In a shock absorber's head, oil displaced by the rod passes a small valve on its way to a reservoir, and returns through it. The plate between the two sides is yours.

It sits in a 24 mm bore and must seal there. Its face toward the plug is the datum. On it lie five thin spring discs, 21 mm across, backed by a 10 mm pivot; these resist the outgoing oil. On the far face, 7 to 10 mm away, lies a loose check washer, 21 mm across with an 11.2 mm hole, which lifts for returning oil. An 8 mm bolt goes through everything, and its 11 mm shoulder clamps your far face.

Outgoing oil makes a pressure of up to 4.7 MPa across the plate. Returning oil, 0.2 litres a second at 1 m/s of rod speed, should meet next to no resistance. Make it for 20,000 a year.

Oil has to pass both ways through one disc, yet each valve may cover only its own ports. I give each direction four 3 mm ports on an 8 mm radius, the two sets 45 degrees apart. Each set ends in raised lands on the face where it is shut and lies open on the other.

Pressed and sintered steel suits this, since all of it lies along the pressing direction. The lands are 1 mm high, drafted by 10 degrees and ground on top. They are 5 mm wide, which leaves a 1 mm rim round each port, and they end at the valve discs' 21 mm edge.

Four ports have 28 mm², so the returning oil runs at 7 m/s and, with a discharge coefficient of about 0.7, loses only about 0.04 MPa in them. An 11 mm hub takes the clamping on both faces. The plate is 8 mm thick, which leaves room for a turned groove with an O-ring of 1.5 mm cord and still 1.3 mm of metal between groove and ports.

CAD program (FreeCAD, mm):

```python
"""Valve plate."""

import math
import FreeCAD as App
import Part
from FreeCAD import Vector

LOOSE = 0.2
SQUEEZE, GLAND = 0.2, 1.35  # O-ring grooves: the share of the cord that is squeezed, and their width in cords
PORTS = 4
LAND_DRAFT = 10
SMALL_CORD = 1.5
VALVE_BORE = 24
PLATE_L, PLATE_LAND, PLATE_HUB, PLATE_HOLE, PLATE_PORT = 8, 1, 11, 8.2, (3, 8, 5)

O, X, Z = Vector(0, 0, 0), Vector(1, 0, 0), Vector(0, 0, 1)


def gland(bore, cord, z, squeeze=SQUEEZE):
    """The groove, centred on z, for an O-ring that seals in this bore."""
    return bore, bore - 2 * (1 - squeeze) * cord, z - GLAND * cord / 2, z + GLAND * cord / 2


def flat_ring(d, hole, thickness):
    return Part.makeCylinder(d / 2, thickness).cut(Part.makeCylinder(hole / 2, thickness))


def raised_lands(radius, width, hub, land):
    """A drafted hub with an arm out to each port, standing on z = 0."""
    grow = land * math.tan(math.radians(LAND_DRAFT))
    top = width / 2
    foot = top + grow
    section = Part.makePolygon([
        Vector(0, -foot, 0),
        Vector(0, foot, 0),
        Vector(0, top, land),
        Vector(0, -top, land),
        Vector(0, -foot, 0),
    ])
    bar = Part.Face(section).extrude(Vector(radius, 0, 0))
    # The rounded end is half a cone, on the outer side of the port
    end = Part.makeCone(foot, top, land, O, Z, 180).rotated(O, Z, -90).translated(Vector(radius, 0, 0))
    arms = []
    for k in range(PORTS):
        arms += [part.rotated(O, Z, k * 360 / PORTS) for part in (bar, end)]
    return Part.makeCone(hub / 2 + grow, hub / 2, land).multiFuse(arms)


def ported(d, length, land, hub, hole, lower, upper):
    """A disc with two sets of ports. Each set has raised lands on one face, where shims shut it, and lies open on the other."""
    disc = Part.makeCylinder(d / 2, length - 2 * land, Vector(0, 0, land))
    for (_, radius, width), z, flip, start in ((lower, land, 180, 0), (upper, length - land, 0, 180 / PORTS)):
        lands = raised_lands(radius, width, hub, land).rotated(O, Z, start)
        disc = disc.fuse(lands.rotated(O, X, flip).translated(Vector(0, 0, z)))
    for (port, radius, _), start in ((lower, 0), (upper, 180 / PORTS)):
        for k in range(PORTS):
            drill = Part.makeCylinder(port / 2, length, Vector(radius, 0, 0))
            disc = disc.cut(drill.rotated(O, Z, start + k * 360 / PORTS))
    return disc.cut(Part.makeCylinder(hole / 2, length))


PLATE = (VALVE_BORE - LOOSE, PLATE_L, PLATE_LAND, PLATE_HUB, PLATE_HOLE, PLATE_PORT, PLATE_PORT)
PLATE_GROOVES = [gland(VALVE_BORE, SMALL_CORD, PLATE_L / 2)]

piece = ported(*PLATE)
for mouth, root, z0, z1 in PLATE_GROOVES:
    piece = piece.cut(flat_ring(mouth + 1, root, z1 - z0).translated(Vector(0, 0, z0)))

result = piece.removeSplitter()
Part.show(result)
```
